Two of these pieces make the front boom of a palletizing robot, a link between two pivots 1,170 mm apart, so 240 are needed a year. Each pivot is a steel hub of 108 mm diameter and 170 mm length that crosses the boom, between fork faces 176 mm apart; on one side a parallel boom swings so near that nothing may stand more than 70 mm from the line through the pivots. The link carries up to an estimated 25 kN along its length, and 1.3 kN sideways at its upper end with 1.7 kNm of twist, millions of times; a sheet guard is screwed round it with M5 screws 220 mm apart, even about its middle and 20 mm either side of the middle plane.

Twist and side load call for a closed box, and 240 pieces a year suit laser cutting and bending. Each half is a channel of 5 mm S235, 140 mm deep with 80 mm flanges; two welded along their edges make a box 160 wide. The twist gives 1.7 × 10⁶ / (2 × 135 × 155 × 5) = 8 MPa of shear, so fatigue at the ends matters more than strength.

The flanges therefore stop 65 mm short of each pivot and run into the web on 20 mm radii, because a square relief would start a crack. The web goes on as a round end of 70 mm radius, with a 108.4 mm hole for the hub.

The holes lie 5 mm off the channel's middle. That leaves the box 65 mm deep toward the neighbouring boom, inside the 70 allowed. Both ends are alike and the M5 threads are even about the middle, so one piece, turned end for end, serves as both halves.

CAD program (build123d, mm):

```python
"""Front boom half. y = 0 is the channel's middle, and the pivots lie at y = 5; z = 0 is the web's outer face, and the boom's middle plane lies at z = 80."""

import math
from build123d import *

X, Y, Z = Vector(1, 0, 0), Vector(0, 1, 0), Vector(0, 0, 1)
HIGH = (Align.CENTER, Align.CENTER, Align.MAX)


def grid(xs, ys):
    return [(x, y) for x in xs for y in ys]


def pair(half, middle=0):
    return middle - half, middle + half


WELD_GAP = 0.2
BOOM = 1170
HUB_D = 108
BOOM_DEPTH, BOOM_W, WALL, WALL_R, RELIEF = 140, 160, 5, 5, 3
BOOM_OFFSET = 5  # each boom lies so far off its pivots, away from the other, so that they clear each other at the corners of the field
FLANGE_STOP = 65
RELIEF_R = 20  # each of a boom's flanges runs out into its web on this radius, so that no crack starts there
WINDOW_W = 90
GUARD_L = 395
FRONT_GUARD = 415
GUARD_SCREWS, GUARD_SCREW_Y = pair(110, FRONT_GUARD + GUARD_L - BOOM / 2), 20  # even about the front boom's middle


def frame(at, z=Z, x=None):
    """A place whose z axis points along z."""
    z = Vector(z)
    return Plane(origin=at, x_dir=x if x is not None else (Y if abs(z.normalized().X) > 0.9 else X - z * z.X / z.dot(z)), z_dir=z).location


def holes(points, d, depth, face=0):
    """Holes that go down from a face: a height, or a place whose z points out of the metal."""
    face = Pos(0, 0, face) if isinstance(face, (int, float)) else face
    with Locations(*[face * Pos(*p) for p in points]):
        Cylinder(d / 2, depth, align=HIGH, mode=Mode.SUBTRACT)


def polygon(points):
    with BuildSketch() as face:
        with BuildLine():
            Polyline(*points, close=True)
        make_face()
    return face.sketch


def neutral(t, r):
    return 0.38 if r <= t else 0.43 if r <= 3 * t else 0.5


def allowance(angle, t, r):
    return math.radians(abs(angle)) * (r + neutral(t, r) * t)


def flange(a, b, height, t, r):
    """Flat outline and bend of a square flange whose outer face is to stand on the line a-b; the web lies toward the x axis."""
    a, b = Vector(a), Vector(b)
    out = (b - a).normalized().rotate(Axis.Z, 90)
    out *= math.copysign(1, out.dot(Vector(0, a.Y)))
    line, tip, root = allowance(90, t, r) / 2 - r - t, allowance(90, t, r) + height - 2 * (r + t), -r - t - 2 * RELIEF
    return [a + out * root, b + out * root, b + out * tip, a + out * tip], (a + out * line, b + out * line, 90)


def round_relief(shape, end):
    """The cut that rounds a boom flange's flat outline into the web, at its start (0) or its end (1)."""
    out = (shape[3 - end] - shape[end]).normalized()
    centre = shape[end] + out * (RELIEF + RELIEF_R)
    with BuildSketch() as cut:
        SlotCenterPoint(centre + out * BOOM_W / 2, centre, 2 * RELIEF_R)
    return cut.sketch


class Blank:
    """A sheet-metal piece in the flat: outline, thickness, inner bend radius, a point that stays flat, and its bends (from, to, angle), outermost first."""

    def __init__(self, sketch, t, r, base, bends):
        self.face, self.t, self.r, self.base = sketch.face(), t, r, Vector(base)
        self.bends = [(Vector(a), Vector(b), angle) for a, b, angle in bends]

    def mirrored(self):
        flip = lambda p: Vector(p.X, -p.Y)
        return Blank(self.face.mirror(Plane.XZ), self.t, self.r, flip(self.base), [(flip(a), flip(b), angle) for a, b, angle in self.bends])

    def folded(self):
        t, r = self.t, self.r
        part = Solid.extrude(self.face, Z * t)
        for a, b, angle in self.bends:
            if (b - a).cross(self.base - a).Z > 0:
                a, b = b, a
            along, width = (b - a).normalized(), allowance(angle, t, r)
            out = Z.cross(along)
            root = Plane(origin=a - out * width / 2, x_dir=along, z_dir=Z)
            hinge = Axis(root.origin + Z * (t + r if angle > 0 else -r), along)
            sections = []
            for k in range(5):
                inset = min(max(k / 4, 1e-4), 1 - 1e-4) * width
                run = (Edge.make_line(root.origin + out * inset, root.origin + out * inset + b - a) & self.face).vertices()
                x0, x1 = (f((Vector(v) - a).dot(along) for v in run) for f in (min, max))
                sections.append((x0, x1, Wire.make_polygon([root.from_local_coords(p) for p in ((x0, 0, 0), (x1, 0, 0), (x1, 0, t), (x0, 0, t))]).rotate(hinge, angle * k / 4)))
            if all(abs(s[0] - sections[0][0]) + abs(s[1] - sections[0][1]) < 0.01 for s in sections):
                bend = Solid.revolve(Face(sections[0 if angle > 0 else -1][2]), abs(angle), hinge)
            else:
                bend = Solid.make_loft([s[2] for s in sections])
            halves = part.cut(root.location * Pos(-0.01, 0, -1) * Solid.make_box((b - a).length + 0.02, width, t + 2)).solids()
            web, leg = sorted(halves, key=lambda s: not s.is_inside(self.base + Z * t / 2))
            part = web.fuse(bend, leg.translate(out * -width).rotate(hinge, angle), tol=0.005).solid()
        return part


def boom_blank(length, stops, pivots, offset, window=None):
    """x runs from the foot to the upper pivot; stops: how far under it the front and the rear flange end."""
    half, core = BOOM_DEPTH / 2, BOOM_DEPTH / 2 - WALL - WALL_R - RELIEF
    flanges = [flange((FLANGE_STOP - RELIEF_R, side * half), (length - stop + RELIEF_R, side * half), BOOM_W / 2, WALL, WALL_R) for side, stop in zip((-1, 1), stops)]
    with BuildSketch() as flat:
        Rectangle(length, 2 * core, align=(Align.MIN, Align.CENTER))
        with Locations((0, 0), (length, 0)):
            Circle(half)
        for side, stop, (shape, _) in zip((-1, 1), stops, flanges):
            add(polygon(shape))
            if stop > FLANGE_STOP:  # only for a boom that ends in a fork, which this one does not
                add(polygon([(length - stop, 0), (length, 0), (length, side * half), (length - stop, side * half)]))
            for end in (0, 1):
                add(round_relief(shape, end), mode=Mode.SUBTRACT)
        if window:
            with Locations((sum(window) / 2, flanges[0][0][-1].Y)):
                RectangleRounded(window[1] - window[0], WINDOW_W, 20, mode=Mode.SUBTRACT)
        with Locations(*grid(pivots, [-offset])):
            Circle(HUB_D / 2 + WELD_GAP, mode=Mode.SUBTRACT)
    return Blank(flat.sketch, WALL, WALL_R, (length / 2, 0), [bend for _, bend in flanges])


def front_boom_blank():
    return boom_blank(BOOM, (FLANGE_STOP, FLANGE_STOP), (0, BOOM), -BOOM_OFFSET)


blank = front_boom_blank()
guard = BOOM - FRONT_GUARD - GUARD_L

with BuildPart() as half:
    add(blank.folded())
    for side in (-1, 1):
        holes(grid([guard + x for x in GUARD_SCREWS], [0]), 5, WALL, frame((0, side * BOOM_DEPTH / 2, BOOM_W / 2 - GUARD_SCREW_Y), Y * side))

result = half.part
```
